A bent lever under a cabinet's baskets turns a short crank movement into a long one. Datum: its middle pivot.

- A crank drives one end, 106 mm from the middle pivot. A link is driven from the other end, 389 mm away. The two directions are 132° apart.
- A rocker holds the middle pivot from below; crank and link lie on top. All three are 3 mm bars on shoulder screws with M5 threads 6 mm long, which screw into this part.
- Link force 40 N, rocker force about 180 N, all level.
- The long end is unsupported and carries about 0.8 N of the link's weight. Play in the pivots alone lets it droop 4.9 mm; the total may be 7 mm.
- Damp air.
- 3,000 a year.

Droop, not strength, sets the thickness. With 20 mm wide bar, 6 mm thick, the long arm bends about 0.6 mm under its own weight and the link's, so the tip hangs 5.5 mm low. At 3 mm thick it would bend about 3 mm and hang 8 mm low, which is too much. The 6 mm also gives each M5 screw its full thread.

In its own plane the lever is barely loaded: 40 N × 389 mm = 15.6 N m at the middle hole, over 394 mm³, is 40 MPa. The steel is S355.

Both arms are cut in one piece from plate by laser, which avoids a weld at the most loaded place. The ends are round, and the inner corner of the bend has a 20 mm radius. The three holes are drilled and tapped M5, the edges are brushed, and the lever is powder coated.

The model, in FreeCAD:

```python
"""Lever."""

import math

import FreeCAD as App
import Part
from FreeCAD import Vector

THICK = 6
M5 = 5
BAR_W = 20
LEVER_SHORT = 106
LEVER_LONG = 389
LEVER_BEND = 48
LEVER_FILLET = 20
LEVER_TIP = Vector(
    LEVER_LONG * math.cos(math.radians(LEVER_BEND)),
    -LEVER_LONG * math.sin(math.radians(LEVER_BEND)),
    0,
)

ends = [Vector(-LEVER_SHORT, 0, 0), LEVER_TIP]

bend = math.radians(LEVER_BEND)
r = BAR_W / 2

# Offsets from the bar centrelines to their upper sides
short_side = Vector(0, r, 0)
long_side = Vector(r * math.sin(bend), r * math.cos(bend), 0)

# Points on the round ends and the inside corner of the bend
short_end = ends[0] + Vector(-r, 0, 0)
long_end = LEVER_TIP + Vector(r * math.cos(bend), -r * math.sin(bend), 0)
elbow = Vector(r * math.sin(bend / 2), r * math.cos(bend / 2), 0)
corner = Vector(-r * math.tan(bend / 2), -r, 0)

outline = Part.Wire([
    Part.LineSegment(ends[0] + short_side, short_side).toShape(),
    Part.Arc(short_side, elbow, long_side).toShape(),
    Part.LineSegment(long_side, LEVER_TIP + long_side).toShape(),
    Part.Arc(LEVER_TIP + long_side, long_end, LEVER_TIP - long_side).toShape(),
    Part.LineSegment(LEVER_TIP - long_side, corner).toShape(),
    Part.LineSegment(corner, ends[0] - short_side).toShape(),
    Part.Arc(ends[0] - short_side, short_end, ends[0] + short_side).toShape(),
])
lever = Part.Face(outline).extrude(Vector(0, 0, THICK))

corner_mid = corner + Vector(0, 0, THICK / 2)
corner_edges = [
    e for e in lever.Edges if e.CenterOfMass.distanceToPoint(corner_mid) < 0.01
]
lever = lever.makeFillet(LEVER_FILLET, corner_edges)

holes = [
    Part.makeCylinder(M5 / 2, THICK + 2, p + Vector(0, 0, -1))
    for p in [Vector(0, 0, 0), *ends]
]
result = lever.cut(holes)

Part.show(result)
```
